A toy quadcopter shows its pilot which way it points by a blue light bar across the nose. This part is the bar's window. Positions are from the centre of its opening, on the nose's outer face.

1. The nose is an upright round of 55 mm radius with a 1 mm wall.
2. The opening is 45 mm wide. Two lobes, centred 16.6 mm to each side, are 10.4 mm high. The waist between them is 5.2 mm high.
3. The opening is split lengthwise between an upper and a lower shell, which close after the window is in place.
4. Two ribs of the lower shell, 9 mm to each side, end 2.25 mm behind the nose's face. They rise only to the middle of the opening.
5. An LED shines from behind each lobe, on a board 8 mm behind the datum.
6. The light must also be seen from the side and from above.
7. The nose takes knocks.
8. 300,000 are needed a year.

The window must glow to the side, take knocks and need no fastener. Blue polycarbonate, injection moulded, gives colour and toughness in one piece.

The face bulges 1.5 mm beyond the nose along its middle, so light leaves sideways and upward too. It curves back to lie flush at the tops of the lobes, where an edge would catch. The outline follows the opening with roughly 0.2 mm of play a side.

Behind the nose's wall sits a curved flange, 46 x 6.2 mm and 1 mm thick. It overlaps the opening by 0.5 mm at both ends and in the middle of the waist, so the window can't fall out forwards. The ribs stop its lower rim 0.15 mm behind. Closing the shells traps it.

The lower ribs alone don't make it withstand knocks. Its back is hollow, so they bear only about 2 mm below the middle and nothing backs the upper half: a knock can tip the top inward by over 1 mm. The upper shell's designer is therefore asked for two ribs above the lower ones, 0.8 mm thick and 3 mm long fore and aft. They also end 2.25 mm behind the nose's face, and reach down to 1 mm above the opening's middle. There they stop the window's upper rim, again after 0.15 mm. The flange is 6.2 mm high and has 0.1 mm free in front, so the tops of the lobes can then tip inward by only about 0.25 mm.

The back is hollowed to a 1.2 mm face and 1 mm sides. That keeps the walls even, so the lobes don't sink as they cool. Everything draws fore and aft, so the mould needs no slide.

CAD program (CadQuery, mm):

```python
"""Nose lens. The nose points to -y and z is up. The brief's datum is at (0, -70.3, 41.1)."""

import math
import cadquery as cq

WALL = 1.0
DRAFT = 0.6
SEAM_Z = 41
NOSE_Y, NOSE_R = -70.3, 55
LOBE_X, LOBE_WIDE, LOBE_HIGH, WAIST_HIGH = 16.6, 5.9, 5.2, 2.6
LENS_BULGE, LENS_SPAN, LENS_R, LENS_FLANGE, LENS_PLAY = 1.5, 27, 12, (46, 6.2), 0.15


def tan(degrees):
    return math.tan(math.radians(degrees))


def polar(radius, degrees):
    return radius * math.cos(math.radians(degrees)), radius * math.sin(math.radians(degrees))


def dog_bone(y0, y1, inset=0.0):
    """The nose light's outline, two lobes and a waist, drawn along y."""
    def loop(y, inset):
        lobe = [(LOBE_X + (LOBE_WIDE - inset) * c, (LOBE_HIGH - inset) * s) for c, s in (polar(1, a) for a in (105, 70, 35))]
        quarter = [(0, WAIST_HIGH - inset), (6, WAIST_HIGH + 0.25 - inset), (10.5, WAIST_HIGH + 1.2 - inset), *lobe]
        top = [(-LOBE_X - LOBE_WIDE + inset, 0), *[(-x, z) for x, z in quarter[:0:-1]], *quarter, (LOBE_X + LOBE_WIDE - inset, 0)]
        return cq.Wire.assembleEdges([
            cq.Edge.makeSpline(
                [cq.Vector(s * x, y, SEAM_Z + 0.1 + s * z) for x, z in top],
                tangents=[cq.Vector(0, 0, s), cq.Vector(0, 0, -s)],
                scale=False,
            )
            for s in (1, -1)
        ])
    return cq.Workplane(obj=cq.Solid.makeLoft([loop(y0, inset), loop(y1, inset + abs(y1 - y0) * tan(DRAFT))], True))


def lens_pillow(wall):
    """The lens's face: an ellipse in plan, turned about the line through both lobes."""
    centre, ends = NOSE_Y - LENS_BULGE + LENS_R, LOBE_X + LOBE_WIDE + 1
    face = [(ends * k / 4, (LENS_R - wall) * math.sqrt(1 - (ends * k / 4 / (LENS_SPAN - 1.3 * wall)) ** 2)) for k in range(-4, 5)]
    return (
        cq.Workplane("XY", origin=(0, centre, SEAM_Z))
        .moveTo(-ends, 0)
        .lineTo(*face[0])
        .spline(face[1:], includeCurrent=True)
        .lineTo(ends, 0)
        .close()
        .revolve(360, (0, 0), (1, 0))
    )


def behind_nose(depth):
    return cq.Workplane("XY", origin=(0, NOSE_Y + NOSE_R, 20)).circle(NOSE_R - depth).extrude(40)


flange = (
    cq.Workplane("XZ", origin=(0, NOSE_Y + 9, SEAM_Z + 0.1))
    .rect(*LENS_FLANGE)
    .extrude(NOSE_Y + 9 + 72)
    .edges("|Y")
    .fillet(2.6)
    .intersect(behind_nose(WALL + 0.1))
)

result = (
    dog_bone(NOSE_Y + 8, -74, LENS_PLAY - 0.03)
    .intersect(lens_pillow(0))
    .union(flange)
    .cut(behind_nose(2 * WALL + 0.1))
    .cut(dog_bone(NOSE_Y + 10, -74, 1.1).intersect(lens_pillow(1.2)))
)
```
